This is the backbone of the pipettor's tower: the carriage with the 96-channel head climbs its front face.

Heights are from the foot plate it stands on.

- Lift rail: 15 mm wide, 360 mm long, middle at 263 mm, M3 screws every 40 mm.
- Carriage: its rail blocks sit at about 124 and 202 mm when tips are pressed on.
- Top plate: rests on it at 467 mm and holds the lift screw's upper end.
- Gussets: one 8 mm plate against each edge, up to 372 mm.
- Tower cover: 136 mm wide inside, and screw heads on the gussets must clear it.
- Control board: behind, on an 80 x 80 mm screw pattern centred at 200 mm.
- Cable grommets: 20 mm holes at 16 and 290 mm. End stops: M5 screws, middles at 78 and 433 mm.
- Lift sensor: M8x1, through the plate at 410 mm, 30 mm right of the middle as seen from the front.
- Cable tie mounts: behind, one M3 screw each, at 105 and 262 mm. Cable chain's bracket: in front, one M3 screw at 262 mm.

Pressing on tips gives 850 N, 91 mm in front of the lift screw, so 77 N m bends it backward. Lean tilts the tip rows. Indoors, 5 to 40 °C. 300 a year.

Lean matters more than strength here. The upright is a flat plate, 112 x 10 x 467 mm, milled from 6061-T6 and anodised. Alone it would lean 77,350 x 163² / (2 x 69,000 x 9,333) = 1.6 mm at the carriage's middle. So each edge has four M5 threads, 110 mm apart, that tie it to the gussets.

Over both gussets the width is 112 + 16 = 128 mm. That leaves 4 mm a side for low screw heads inside the cover.

The 10 mm thickness leaves 2.5 mm of metal on both sides of the M5 threads in its edges and ends. Foot plate and top plate are each held by two of those in the ends.

Rail, stops and board screw into threads right through the plate. The lower cable hole is the weakest place near the foot: 77,350 / (92 x 100 / 6) = about 50 MPa, even if the gussets took nothing.

The part in CadQuery (millimetres):

```python
"""Upright."""

from math import ceil
import cadquery as cq

GUIDES = {15: (10, 40, 4.5, 32, 42, 16, 25, 20, 4), 9: (6.5, 20, 3.5, 20, 29, 10, 15, 10, 3)}  # MGN: rail height, pitch, counterbore; block width, length, top, holes and their depth
STOP_L = 30
STOP_BOLTS = (-8, 8)
TIES = {"upright": [(38, 105), (35, 262)], "carriage": (40, 47)}
CHAIN_R = 14
CHAIN_X = -16
CHAIN_ENDS = {"base": (CHAIN_X, 86), "foot": (CHAIN_X, 42), "upright": (21 + 2 * CHAIN_R, 262), "carriage": (21, 18)}
UPRIGHT_T = 10
UPRIGHT_HALF = 56
UPRIGHT_H = 467
CABLE_HOLES = [(38, 16), (35, 290)]
LIFT_RAIL_Z, LIFT_RAIL_L, LIFT_DOWN, LIFT_UP = 263, 360, 10, 195
UPRIGHT_BOLTS = [(UPRIGHT_T / 2, y) for y in (-20, 20)]
GUSSET_BOLTS = [(UPRIGHT_T / 2, z) for z in (30, 140, 250, 360)]
MAIN_Z = 200
MAIN_BOLTS = [(x, y) for x in (-40, 40) for y in (-40, 40)]
CARRIAGE_Z = 99
CROSS_LOW = 4
CROSS_TOP = 124
LIFT_STOPS = [(-24, CARRIAGE_Z + z) for z in (CROSS_LOW - LIFT_DOWN - STOP_L / 2, CROSS_TOP + LIFT_UP + STOP_L / 2)]
SENSOR_D = 8
LIFT_SENSOR = (-30, 410)
THREAD = {3: 0.5, 4: 0.7, 5: 0.8}


def raised(points, z):
    return [(y, z + dz) for y, dz in points]


def taps(plane, origin, points, m, depth, way=1):
    """Blind threads, with the tap drill three pitches deeper."""
    seats = cq.Workplane(plane, origin=origin).pushPoints(points)
    thread = seats.circle(m / 2).extrude(way * depth)
    drill = seats.circle((m - THREAD[m]) / 2).extrude(way * (depth + 3 * THREAD[m]))
    return thread.union(drill)


def rail_holes(size, length):
    pitch = GUIDES[size][1]
    count = ceil(length / pitch)
    return [(0, (k - (count - 1) / 2) * pitch) for k in range(count)]


LIFT_STOP_BOLTS = [(y, z + d) for y, z in LIFT_STOPS for d in STOP_BOLTS]

result = (
    cq.Workplane("YZ")
    .rect(2 * UPRIGHT_HALF, UPRIGHT_H)
    .extrude(UPRIGHT_T)
    .translate((0, 0, UPRIGHT_H / 2))
    .copyWorkplane(cq.Workplane("YZ", origin=(UPRIGHT_T, 0, 0)))
    .pushPoints(
        raised(rail_holes(15, LIFT_RAIL_L), LIFT_RAIL_Z)
        + raised(MAIN_BOLTS, MAIN_Z)
        + TIES["upright"]
        + [CHAIN_ENDS["upright"]]
    )
    .hole(3)
    .pushPoints(LIFT_STOP_BOLTS)
    .hole(5)
    .pushPoints([LIFT_SENSOR])
    .hole(SENSOR_D)
    .pushPoints(CABLE_HOLES)
    .hole(20)
    .cut(taps("XY", (0, 0, 0), UPRIGHT_BOLTS, 5, 15))
    .cut(taps("XY", (0, 0, UPRIGHT_H), UPRIGHT_BOLTS, 5, 13, -1))
    .cut(taps("XZ", (0, UPRIGHT_HALF, 0), GUSSET_BOLTS, 5, 10))
    .cut(taps("XZ", (0, -UPRIGHT_HALF, 0), GUSSET_BOLTS, 5, 10, -1))
)
```
